For a 27 kg spraying multicopter we need the runners it lands on, one on each side. It comes down on field tracks and bunds, often still drifting forward, and must slide over clods and not dig in.

- Two leg joints grip each runner, 75 mm ahead of and behind its middle. They take a 20 mm round section over 56 mm.
- A foam sleeve, 175 mm long with a 19.4 mm bore, is pushed on from each end and starts 106 mm from the middle. It should be carried over nearly its whole length.
- Ribbed plugs for 20 mm tube close the ends.
- In a hard landing a clod midway between the joints may carry 267 N.
- Mud, pesticide, rinse water.
- 400 a year.

Joints, sleeves and plugs all suit a 20 mm round tube, so the choice is what tube and which shape. I take 6061-T6 with a 1 mm wall: it dents where carbon would splinter on stones, and it can be bent.

With 267 N midway between joints 150 mm apart, the moment is 267 x 0.15 / 4 = 10 N m. The section modulus is 270 mm³, so the stress is 37 MPa.

Only the front turns up, because the aircraft drifts forward. The tube is straight to 145 mm ahead of the middle, then bends 15 degrees on a 100 mm radius and runs on for 112 mm. That radius is five diameters, gentle enough for a thin wall on a mandrel, and the foam can follow it.

The rear end lies 284 mm behind the middle, 3 mm past the sleeve. At the front the sleeve covers the bend and stops 2 mm short of the tip.

The part in OpenSCAD (millimetres):

```openscad
// Skid.

$fn = 96;

TUBE_D = 20;
TUBE_WALL = 1;
SKID_FLAT = 145;
SKID_BEND = 15;
SKID_R = 100;
SKID_TIP = 112;
SKID_REAR = 284;
eps = 0.01;

bore = TUBE_D - 2 * TUBE_WALL;

// A round bar along the skid's centre line from y = start to its upturned front tip,
// longer by over at both ends.
module skid_line(d, start, over = 0) {
    translate([0, start + over, 0])
        rotate([90, 0, 0])
            cylinder(d = d, h = start + SKID_FLAT + over + eps);

    translate([0, -SKID_FLAT, SKID_R]) {
        rotate([0, 90, 180])
            rotate_extrude(angle = SKID_BEND, $fn = 720)
                translate([SKID_R, 0])
                    circle(d = d, $fn = 96);

        rotate([-SKID_BEND, 0, 0])
            translate([0, eps, -SKID_R])
                rotate([90, 0, 0])
                    cylinder(d = d, h = SKID_TIP + over + eps);
    }
}

difference() {
    skid_line(TUBE_D, SKID_REAR);
    skid_line(bore, SKID_REAR, over = 1);
}
```
